A permanent-magnet rotor has a 180 mm core built of sheets. The core carries the magnets' flux and passes up to 58 N m to the shaft.

What the sheet must suit, from the shaft axis:
- Shaft seat 36.06 mm in diameter; the core may be heated to 180 °C for fitting.
- Eight magnet tiles to a row, inner radius 32 mm, each spanning 36°. They need locating sideways while their adhesive cures.
- Four rows, each turned 3.75° from the last in its pole pattern. One sheet form must serve all rows.
- Four straight 4 mm tie rods on radius 25, 90° apart, through the whole core.
- The surrounding stator sheet is 0.5 mm electrical steel with a 74 mm bore.
- Low inertia is wanted.
- 360 a motor, 1,080,000 a year.

The stator sheet's die already drops a disc of the right steel, so I stamp the rotor sheet there. Its greatest diameter is about 66 mm, well inside the 74 mm bore, and it uses no strip of its own.

The bore is 36.00 mm, for 0.06 mm of grip on the shaft. Heating to 180 °C opens it by about 0.07 mm. The rim is 64 mm in diameter with eight ribs, 4.8 mm wide and 1 mm high. They stand about 0.1 mm clear of the tiles on each side.

The row offset comes from the rod holes. There are two sets of four, at 24.375° and 73.125° from a magnet's centre. Using either set, with the sheet either face up, gives four positions 48.75° apart: one 45° pole pitch plus 3.75°. The rods stay straight and one die serves every row.

Eight 7 mm holes on radius 25 take out weight. The narrowest bridge between a lightening hole and a rod hole is 1.8 mm.

CAD program (build123d, mm):

```python
"""Rotor lamination."""

from math import cos, lcm, radians, sin
from build123d import *

SHEET = 0.5
SLOTS = 12
CORE_D = 64
SEAT_D = 36
POLES = 8
ROWS = 4
NIB_W, NIB_H = 4.8, 1  # stamped ribs between the tiles, 0.1 clear of each
SKEW = 360 / lcm(SLOTS, POLES) / ROWS  # from row to row, so that their cogging cancels
ROD_R = 25
ROD_HOLE = 4.1
LIGHTENING_D = 7
ROD_SETS = [(k + 0.5) * (360 / POLES + SKEW) for k in range(ROWS // 2)]
CUT = Mode.SUBTRACT


def polar(r, angle):
    return r * cos(radians(angle)), r * sin(radians(angle))


def circle_of(r, count, first=0):
    return [polar(r, first + 360 * k / count) for k in range(count)]


TIE_RODS = circle_of(ROD_R, 4)
ROD_HOLES = [hole for angle in ROD_SETS for hole in circle_of(ROD_R, len(TIE_RODS), angle)]
LIGHTENING_HOLES = circle_of(ROD_R, POLES)

with BuildPart() as lamination:
    with BuildSketch():
        Circle(CORE_D / 2)
        with PolarLocations(CORE_D / 2, POLES, 180 / POLES):
            RectangleRounded(2 * NIB_H, NIB_W, 0.3)
        Circle(SEAT_D / 2, mode=CUT)
        with Locations(*ROD_HOLES):
            Circle(ROD_HOLE / 2, mode=CUT)
        with Locations(*LIGHTENING_HOLES):
            Circle(LIGHTENING_D / 2, mode=CUT)
    extrude(amount=SHEET)

result = lamination.part
```
